- Middle of a servo's three-part case: gears above, motor and board below.
- Datum: output axis at x = y = 0, z upwards. Covers meet it at z 14 and 26.8; outline 45.22 × 24.72, starting at x −10.11.
- Output bearing: Ø13 × 3.5, top at z 19.95, 350 N.
- Brass bush: Ø5.45 × 3.5 at (10.27, −3.34), top at z 19.95, 270 N; its Ø2 pin reaches z 16.
- Gear pins: Ø1 at (20.40, 4.94), Ø1.5 at (18.64, −2.66), feet at z 23.4; gears rest at z 25.4.
- Output wheel: Ø17.68, z 20.25 to 25.25.
- Motor: Ø16 at (25, 0), face z 22.8, nose Ø5, M1.6 screws 5 mm out at 60° and 240°, locating hole Ø1.35 5.5 mm out at 330°.
- Board: top at z 10.1, 1.7 × 6 screws at (3, ±7.9), a 1.5 mm wide notch in each side edge at x 8.6, in to y ±8.85.
- Front cover's dowels: Ø1.82 at (8.3, 10.25) and (29, −10.25).
- Case screws: Ø2 at (−7.3, ±9.4) and (32.75, ±10.25).
- Dry, 0 to 40 °C; 100,000 a year.

Gear centres matter most here, so one moulding carries every lower seat, and one mould half forms all but the motor's. Glass-filled nylon is stiff and light, and 100,000 a year pays for the mould.

The deck has two levels. Round the output it is 1.5 mm thick with its top at z 19.95; over the motor it steps up to z 24.1 and is 1.3 mm thick. The bearing presses into a 12.94 mm seat, where 350 N over 13 × 3.5 mm is 7.7 MPa. An 11 mm opening below it leaves a shoulder for the outer ring only. The bush's 5.4 mm seat is blind.

Side walls are 1.6 mm, but the output wheel needs more room, which leaves about 1 mm at the near end. Tongues on both rims enter the covers. Two posts hold the board, and ribs from the side walls guide the motor's can.

The model, in CadQuery:

```python
"""Middle shell."""

import math
import cadquery as cq

LENGTH, WIDTH, AXIS_TO_END = 45.22, 24.72, 10.11
NEAR, FAR = -AXIS_TO_END, LENGTH - AXIS_TO_END
BEVEL, BEVEL_R, CORNER_R = 2.6, 2.0, 2.1
BODY_T = 29
REAR = 4.0
FRONT = REAR + BODY_T
REAR_SEAM, FRONT_SEAM = REAR + 10, REAR + 22.8
DRAFT = 0.5
SEAM_CHAMFER = 0.1
WALL, FLOOR, SKIN = 1.6, 1.4, 0.8  # side walls, faces, and what is left under a pocket
BLEND_R = 0.4  # at the floors of the rooms and the roots of the bosses
TONGUE_XS = [(-3.5, 5), (11.5, 26)]
TONGUE_END = 13.0
TONGUE_T = 0.8
TONGUE_H = 0.9
LEAD_IN = 0.3  # of seats, tongues, dowels and pins
MOUNT_Y, MOUNT_X = 20.5 / 2, 18.41 - AXIS_TO_END
FRONT_PITCH, REAR_PITCH = 20.7, 24.45
NEAR_MOUNTS = [(MOUNT_X, s * MOUNT_Y) for s in (-1, 1)]
FRONT_MOUNTS = NEAR_MOUNTS + [(MOUNT_X + FRONT_PITCH, s * MOUNT_Y) for s in (-1, 1)]
DOWELS = FRONT_MOUNTS[1:3]
DOWEL_HOLE = 1.8
DOWEL_BOSS_R = 2.0
NEAR_SCREWS = [(-7.3, s * 9.4) for s in (-1, 1)]
FAR_SCREWS = [(MOUNT_X + REAR_PITCH, s * MOUNT_Y) for s in (-1, 1)]
SCREW_HOLE = 2.2
SCREW_BOSS_R = 2.1


def centres(module, pinion, wheel):
    return module * (pinion + wheel) / 2


def polar(radius, degrees, about=(0, 0)):
    return (about[0] + radius * math.cos(math.radians(degrees)), about[1] + radius * math.sin(math.radians(degrees)))


def heading(a, b):
    return math.degrees(math.atan2(b[1] - a[1], b[0] - a[0]))


# module, pinion teeth and wheel teeth; the motor and the first cluster have the same teeth
MESHES = [(0.3, 9, 36), (0.3, 9, 43), (0.3, 10, 46), (0.4, 11, 43)]
OUTPUT_WHEEL_TIP_D = round(0.4 * (43 + 2 - 2 * 0.4), 2)
OUTPUT_AT, MOTOR_AT = (0, 0), (25.0, 0)
FIRST_AT = polar(centres(*MESHES[0]), 133, MOTOR_AT)
THIRD_AT = polar(centres(*MESHES[3]), -18)
_span, _reach, _back = math.dist(THIRD_AT, FIRST_AT), centres(*MESHES[2]), centres(*MESHES[1])
SECOND_AT = polar(_reach, heading(THIRD_AT, FIRST_AT) - math.degrees(math.acos((_reach**2 + _span**2 - _back**2) / (2 * _reach * _span))), THIRD_AT)
INNER_D, INNER_WIDTH, INNER_OUTER_RING_BORE = 13, 3.5, 11.0  # 618/6 bearing
BEARING_GRIP = 0.06
END_PLAY = 0.2  # outlasts the 0.1 of each of the two mouldings
GEAR_GAP = END_PLAY + 0.2  # above a wheel, to the next wheel or the cover
OUTPUT_FACE = 5.0
OUTPUT_HUB = 0.3
MOTOR_FACE, MOTOR_DECK_T, PIN_BOSS_H = 22.8, 1.3, 1.3
HIGH_DECK = MOTOR_FACE + MOTOR_DECK_T
SHORT_PINION_Z = HIGH_DECK + PIN_BOSS_H
THIRD_Z = SHORT_PINION_Z + 0.25
COLLAR_Z = THIRD_Z - GEAR_GAP
OUTPUT_Z = COLLAR_Z - OUTPUT_FACE
LOW_DECK, DECK_T = OUTPUT_Z - OUTPUT_HUB, 1.5
INNER_BEARING = LOW_DECK - INNER_WIDTH
PIN_GRIP = 0.01
PIN_FLOOR = 0.6
PIN_BOSS_WALL = 1.2
BUSH_SEAT = 5.4
BUSH_LEAD = 0.2
DECK_BUSH_L = 3.5
PIVOT_BUSH_TOP = FRONT - SKIN
DECK_BUSH_Z = LOW_DECK - DECK_BUSH_L
SHORT_PINS = [(1.0, FIRST_AT), (1.5, SECOND_AT)]  # diameter and place
SHORT_PIN_Z = MOTOR_FACE + PIN_FLOOR
THIRD_PIN_D, THIRD_PIN_Z = 2.0, PIVOT_BUSH_TOP - END_PLAY - 16
BORE_CHAMFER = 0.08
MOTOR_D = 16
NOSE_D = 5
MOTOR_PEG = polar(5.5, 330, MOTOR_AT)
PEG_D = 1.2
PEG_L = 1.0
MOTOR_SCREWS = [polar(5, a, MOTOR_AT) for a in (60, 240)]
MOTOR_SCREW_HOLE = 1.8
RIB_T = 1.0
BOARD_Z = 8.9
BOARD_T = 1.2
BOARD_TOP = BOARD_Z + BOARD_T
POSTS, POST_R, POST_PILOT, POST_CORE = [(3.0, s * 7.9) for s in (-1, 1)], 1.9, 1.4, 2.0
BOARD_SCREW_L = 6
KEY_X = 8.6
KEY_T = 1.2
KEY_Y = 9.3


def inset_at(z):
    """How far draft has drawn the case in at that height; it is largest at the front seam."""
    return abs(z - FRONT_SEAM) * math.tan(math.radians(DRAFT))


def plan():
    """The case's outline."""
    side = WIDTH / 2
    corners = [(NEAR, BEVEL - side), (NEAR + BEVEL, -side), (FAR, -side), (FAR, side), (NEAR + BEVEL, side), (NEAR, side - BEVEL)]
    bevels = cq.selectors.BoxSelector((NEAR - 1, -WIDTH, -1), (0, WIDTH, 1))
    return (
        cq.Sketch()
        .polygon(corners + corners[:1])
        .vertices(">X").fillet(CORNER_R).reset()
        .vertices(bevels).fillet(BEVEL_R).reset()
    )


def patch(x0, x1, width, y=0.0):
    """A rectangle from x0 to x1."""
    return cq.Sketch().push([((x0 + x1) / 2, y)]).rect(x1 - x0, width).reset()


def rounded(length, width, radius):
    return cq.Sketch().rect(length, width).vertices().fillet(radius).reset()


def disc(point, radius):
    return cq.Sketch().push([point]).circle(radius).reset()


def room_plan(inset, x0=NEAR, x1=FAR):
    """The room inside the walls, from x0 to x1, less a block in each corner for its screw."""
    block = 12
    out = block / 2 - SCREW_BOSS_R
    return (
        patch(max(x0, NEAR + inset), min(x1, FAR - inset), WIDTH - 2 * inset)
        .push([(x + math.copysign(out, x), y + math.copysign(out, y)) for x, y in NEAR_SCREWS + FAR_SCREWS])
        .face(rounded(block, block, SCREW_BOSS_R), mode="s")
        .reset()
    )


def tongue_plan(seam):
    """Tongues on the inner half of the middle shell's rim."""
    outer = inset_at(seam) + WALL - TONGUE_T
    y = WIDTH / 2 - outer - TONGUE_T / 2
    sketch = patch(FAR - outer - TONGUE_T, FAR - outer, TONGUE_END)
    for x0, x1 in TONGUE_XS:
        sketch = sketch.push([((x0 + x1) / 2, -y), ((x0 + x1) / 2, y)]).rect(x1 - x0, TONGUE_T).reset()
    return sketch


def drafted(sketch, start, end, angle=DRAFT):
    """The sketch drawn from height start to height end, narrowing on its way."""
    body = cq.Workplane("XY").placeSketch(sketch).extrude(abs(end - start), taper=angle)
    if end < start:
        body = body.mirror("XY")
    return body.translate((0, 0, start))


def tongues(seam, way):
    """The tongues at a seam, with a lead-in along their outer edges."""
    outer = inset_at(seam) + WALL - TONGUE_T + 0.1
    return (
        drafted(tongue_plan(seam), seam, seam + way * TONGUE_H, 1)
        .faces(">Z" if way > 0 else "<Z")
        .edges()
        .filter(lambda edge: abs(edge.Center().y) > WIDTH / 2 - outer or edge.Center().x > FAR - outer)
        .chamfer(LEAD_IN)
    )


def pocket(sketch, mouth, floor):
    """A drafted room with a blend round its floor."""
    return drafted(sketch, mouth, floor).faces(">Z" if floor > mouth else "<Z").edges().fillet(BLEND_R)


def bosses(points, radius, root, tip):
    """Drafted round bosses, each with a blend at its root."""
    foot, way = radius + BLEND_R, math.copysign(1, tip - root)
    top = radius - (abs(tip - root) - BLEND_R) * math.tan(math.radians(DRAFT))
    sag = BLEND_R * (1 - math.sqrt(0.5))
    boss = (
        cq.Workplane("XZ")
        .moveTo(radius, root + way * BLEND_R)
        .lineTo(top, tip)
        .lineTo(0, tip)
        .lineTo(0, root)
        .lineTo(foot, root)
        .threePointArc((radius + sag, root + way * sag), (radius, root + way * BLEND_R))
        .close()
        .revolve(360, (0, 0, 0), (0, 1, 0))
        .val()
    )
    return cq.Workplane("XY").pushPoints(points).eachpoint(lambda loc: boss.moved(loc))


def core_pins(points, diameter, mouth, end, lead_in=0.0):
    """Moulded holes from their mouth to their end, with a lead-in."""
    radius, way = diameter / 2, math.copysign(1, end - mouth)
    lip = [(radius + lead_in, mouth), (radius, mouth + way * lead_in)] if lead_in else [(radius, mouth)]
    pin = (
        cq.Workplane("XZ")
        .polyline([(0, mouth), *lip, (radius, end), (0, end)])
        .close()
        .revolve(360, (0, 0, 0), (0, 1, 0))
        .val()
    )
    return cq.Workplane("XY").pushPoints(points).eachpoint(lambda loc: pin.moved(loc))


def dowel_plan():
    """The bosses that meet at the dowels, each run into its wall."""
    reach = WIDTH / 2 - WALL / 2 - MOUNT_Y + DOWEL_BOSS_R
    return (
        cq.Sketch()
        .push([(x, math.copysign(MOUNT_Y - DOWEL_BOSS_R + reach / 2, y)) for x, y in DOWELS])
        .face(rounded(2 * DOWEL_BOSS_R, reach, 1.2))
        .reset()
    )


STEP_X = THIRD_AT[0] + BUSH_SEAT / 2 + 0.8  # where the deck steps up over the motor


def gear_room():
    """The room above the middle shell's deck, with the seats that open into it."""
    room = (
        pocket(room_plan(WALL), FRONT_SEAM, HIGH_DECK)
        .union(pocket(room_plan(WALL, x1=STEP_X), FRONT_SEAM, LOW_DECK))
        .union(drafted(disc(OUTPUT_AT, OUTPUT_WHEEL_TIP_D / 2 + 0.25), FRONT_SEAM, LOW_DECK))
        .cut(drafted(dowel_plan(), LOW_DECK, FRONT_SEAM))
    )
    for dowel, floor in zip(DOWELS, (LOW_DECK, HIGH_DECK)):
        room = room.union(core_pins([dowel], DOWEL_HOLE, FRONT_SEAM, floor, BUSH_LEAD))
    for d, at in SHORT_PINS:
        room = room.cut(bosses([at], d / 2 + PIN_BOSS_WALL, HIGH_DECK, SHORT_PINION_Z))
        room = room.union(core_pins([at], d - PIN_GRIP, SHORT_PINION_Z, SHORT_PIN_Z, BORE_CHAMFER))
    return (
        room
        .union(core_pins([THIRD_AT], BUSH_SEAT, LOW_DECK, DECK_BUSH_Z, LEAD_IN))
        .union(core_pins([THIRD_AT], THIRD_PIN_D + 0.1, LOW_DECK, THIRD_PIN_Z))
        .union(core_pins([OUTPUT_AT], INNER_D - BEARING_GRIP, LOW_DECK, INNER_BEARING, LEAD_IN))
        .union(core_pins([OUTPUT_AT], INNER_OUTER_RING_BORE, LOW_DECK, INNER_BEARING - RIB_T))
        .union(core_pins(MOTOR_SCREWS, MOTOR_SCREW_HOLE, HIGH_DECK, MOTOR_FACE))
        .union(core_pins(POSTS, POST_CORE, LOW_DECK, BOARD_Z + BOARD_SCREW_L + 1))
        .union(core_pins(NEAR_SCREWS + FAR_SCREWS, SCREW_HOLE, FRONT_SEAM, (FRONT_SEAM + REAR_SEAM) / 2, 0.2))
    )


under = LOW_DECK - DECK_T
rim = inset_at(REAR_SEAM) + WALL
clear = WIDTH / 2 - inset_at(BOARD_Z) - WALL - 0.15  # what hangs below the rim passes inside the rear cover
part = drafted(plan(), FRONT_SEAM, REAR_SEAM).faces("|Z").edges().chamfer(SEAM_CHAMFER)
# room for the board and the motor, under the two levels of the deck
part = part.cut(pocket(room_plan(rim), REAR_SEAM, under))
part = part.cut(pocket(room_plan(rim, x0=STEP_X + DECK_T), REAR_SEAM, MOTOR_FACE))
# bosses of the output bearing and the brass bush, and their ribs
part = (
    part
    .union(bosses([OUTPUT_AT], INNER_D / 2 + 1.2, under, INNER_BEARING - RIB_T))
    .union(drafted(disc(THIRD_AT, BUSH_SEAT / 2 + FLOOR), under, THIRD_PIN_Z - SKIN))
    .union(drafted(patch(NEAR + RIB_T, 0, RIB_T), under, INNER_BEARING - 0.6))
    .union(drafted(patch(THIRD_AT[0] + 0.9, THIRD_AT[0] + 0.9 + RIB_T, WIDTH - 2 * RIB_T), under, INNER_BEARING - 0.6))
    .union(drafted(disc(MOTOR_PEG, PEG_D / 2), MOTOR_FACE, MOTOR_FACE - PEG_L, 10))
)
for side in (-1, 1):
    # ribs that guide the motor's can
    guide = WIDTH / 2 - RIB_T - MOTOR_D / 2 - 0.05
    part = part.union(drafted(patch(MOTOR_AT[0] - RIB_T / 2 - 0.1, MOTOR_AT[0] + RIB_T / 2 + 0.1, guide, y=side * (WIDTH / 2 - RIB_T - guide / 2)), MOTOR_FACE, REAR_SEAM + 1))
    # posts and keyed ribs for the board, each tied to the wall
    x, y = POSTS[1]
    part = part.union(bosses([(x, side * y)], POST_R + 0.1, under, BOARD_TOP))
    for at, inner in ((x, y), (KEY_X, KEY_Y - RIB_T)):
        part = part.union(drafted(patch(at - KEY_T / 2 - 0.1, at + KEY_T / 2 + 0.1, clear + 1 - inner, y=side * (clear + 1 + inner) / 2), under, REAR_SEAM))
    part = part.union(drafted(patch(KEY_X - KEY_T / 2 - 0.04, KEY_X + KEY_T / 2 + 0.04, clear - KEY_Y + RIB_T - 0.07, y=side * (clear + KEY_Y - RIB_T + 0.07) / 2), REAR_SEAM, BOARD_TOP))
    part = part.union(drafted(patch(KEY_X - KEY_T / 2, KEY_X + KEY_T / 2, clear - KEY_Y - 0.05, y=side * (clear + KEY_Y - 0.05) / 2), BOARD_TOP, BOARD_Z + 0.1, 2))
part = (
    part
    .union(tongues(FRONT_SEAM, 1))
    .union(tongues(REAR_SEAM, -1))
    .cut(core_pins([MOTOR_AT], NOSE_D + 0.05, MOTOR_FACE, HIGH_DECK, 0.3))
    .cut(core_pins(POSTS, POST_PILOT, BOARD_TOP, BOARD_Z + BOARD_SCREW_L + 1, 0.15))
    .cut(core_pins(NEAR_SCREWS + FAR_SCREWS, SCREW_HOLE, REAR_SEAM, (FRONT_SEAM + REAR_SEAM) / 2))
    .cut(gear_room())
)

result = part
```
